- Job: shut off the oil feed of a vacuum pump as soon as its shaft stops, also in a power failure, so that no oil is sucked into the stages.
- Cylinder in cast iron: 9 mm bore, 15 mm deep, level. The feed hole, 2.5 mm, is in the middle of its flat floor.
- A bought rubber ball, 4 mm, is to close the feed hole.
- Pumped oil enters from the side, close to the floor. At about 0.4 bar it must open the valve.
- A spill slot in the wall begins 4.5 mm above the floor. It must open soon after the feed does, and it vents the room behind the piston.
- A flat cover closes the bore. A spring, 6 mm outside, rests on it and is 9.5 mm long with the valve shut.
- Mineral oil, up to 65 °C.
- One per pump, 3,000 a year.

Oil pressure opens this valve, and spring and vacuum shut it, so it needs no power. The piston is turned from PTFE, which slides in the iron bore without sticking after weeks in one position. It is 8.9 mm in diameter. Warming takes about 130 × 10⁻⁶ × 8.9 × 45 = 0.05 mm of the 0.1 mm play, so it stays free.

A 6 mm nose leaves a ring of room for the incoming oil. With the valve shut, 0.4 bar acts on about 57 mm² and lifts with 0.04 × 57 = 2.3 N; vacuum in the feed hole takes up to 0.1 × 4.9 = 0.5 N of this. The shoulder behind the nose stands 3.5 mm above the floor, so the spill opens after 1 mm of lift.

The ball is pressed into a 3.8 mm socket that grips it past its widest line. The nose stays 0.8 mm off the floor, so the whole closing force goes through the rubber.

A pocket 6.5 mm wide and 6 mm deep guides the spring. The piston's rear end stands 11.5 mm above the floor, so it meets the cover after 3.5 mm.

The model, in CadQuery:

```python
"""Oil piston. Spring and vacuum hold the rubber ball in its nose on the feed hole. Oil at 0.4 bar lifts it; after 1 mm the surplus spills."""

import cadquery as cq

END_T = 19
VALVE_D = 9
PISTON_SEAT, PISTON_LIFT, PISTON_NOSE, PISTON_POCKET = 4, 3.5, (6, 0.8, 3.5), (6.5, 6)
PISTON_D, PISTON_L = VALVE_D - 0.1, END_T - PISTON_SEAT - PISTON_LIFT
BALL_D = 4
BALL_Z = 1.5
BALL_SOCKET_D = 3.8

nose_d, tip, shoulder = PISTON_NOSE

socket = cq.Workplane("XY").circle(BALL_SOCKET_D / 2).extrude(BALL_Z + BALL_D / 2)

piston = (
    cq.Workplane("XY", origin=(0, 0, tip))
    .circle(nose_d / 2)
    .extrude(shoulder - tip)
    .faces(">Z")
    .workplane()
    .circle(PISTON_D / 2)
    .extrude(PISTON_L - shoulder)
    .cut(socket)
    .faces(">Z")
    .workplane()
    .hole(*PISTON_POCKET)
)

result = piston
```
